400,000 a year: that is how many brush segments our pool robot's rollers need, so keep this one simple.

Each roller is a tube 54 mm across with two opposite grooves, 9.4 wide and 3 deep, along its whole length. On each half, the brush fills 147.5 mm between a centre ring and an end flange, in five equal segments. The brush must be 100 mm across for the robot's speed to come out right; the hull begins 53 mm from the axis.

It scrubs tile, concrete and liner at 25 rpm in both directions. If a stone jams one segment, it may get the whole stall torque of 4.5 N·m. The brush should weigh almost nothing under water, because the robot climbs walls. It must never peel open, and a worn one must be replaceable.

A strip wrapped round the tube would have a seam to peel, so each segment is a closed sleeve, 29.5 mm long. It is moulded in a TPE of about 1.0 g/cm³, which neither sinks nor floats much.

The bore is 53 mm, so the sleeve is stretched about 2% and grips the tube. Two keys, 9 wide, drop into the grooves. At 4.5 N·m they share about 176 N at a radius of 25.5 mm, roughly 1.5 MPa on their sides, which are 2 mm high, without counting the grip.

Twenty fins run along the sleeve, 20.5 high and tapering from 2.8 to 2 mm, so they bend alike both ways. Between each two stands a row of three 3 mm studs, 1 mm lower in radius than the fins. The fins are 0.5 mm shorter than the sleeve, which keeps neighbours from rubbing.

The mould has a plain core and four slides. The soft fins and studs bend as the slides leave.

The model, in CadQuery:

```python
"""Brush sleeve. Fins, with a row of studs between each two. It is stretched on to the tube and keyed in both its grooves, and has no seam that could open."""

import cadquery as cq

BRUSH_D = 100
RING_W = 26
TUBE_D = 54
TUBE_X = 160.5
KEY_W, KEY_DEPTH, KEYS = 9.4, 3, 2  # grooves in the tube
SLEEVES, SLEEVE_D, SLIT_W = 5, 59, 0.5  # on each side of a centre ring
SLEEVE_L = (TUBE_X - RING_W / 2) / SLEEVES
STRETCH = 1  # sleeves and rings are this much smaller than the tube
FINS, FIN_L, FIN_ROOT, FIN_TIP = 20, SLEEVE_L - SLIT_W, 2.8, 2
STUDS, STUD_D, STUD_TOP = 3, 3, 49


def keyed(d, key_w, depth, length):
    """A round with the tube's two grooves."""
    return (
        cq.Workplane("XY")
        .circle(d / 2)
        .extrude(length)
        .polarArray(d / 2, 0, 360, KEYS)
        .rect(2 * depth, key_w)
        .cutBlind(length)
        .edges("|Z")
        .fillet(0.6)
    )


brush_bore = keyed(TUBE_D - STRETCH, KEY_W - 0.4, KEY_DEPTH - 0.1 - STRETCH / 2, SLEEVE_L)

root, tip, pitch = SLEEVE_D / 2 - 1, BRUSH_D / 2, 360 / FINS
fin = (
    cq.Workplane("XY")
    .polyline([(root, -FIN_ROOT / 2), (tip, -FIN_TIP / 2), (tip, FIN_TIP / 2), (root, FIN_ROOT / 2)])
    .close()
    .extrude(FIN_L)
)
studs = (
    cq.Workplane("YZ", origin=(root, 0, 0))
    .pushPoints([(0, SLEEVE_L * (k + 0.5) / STUDS - SLIT_W / 2) for k in range(STUDS)])
    .circle(STUD_D / 2)
    .extrude(STUD_TOP - root)
)

# flat from fin to fin
sleeve = cq.Workplane("XY").polygon(FINS, SLEEVE_D).extrude(SLEEVE_L).cut(brush_bore)
for k in range(FINS):
    sleeve = sleeve.union(fin.rotate((0, 0, 0), (0, 0, 1), k * pitch))
    sleeve = sleeve.union(studs.rotate((0, 0, 0), (0, 0, 1), (k + 0.5) * pitch))

result = sleeve
```
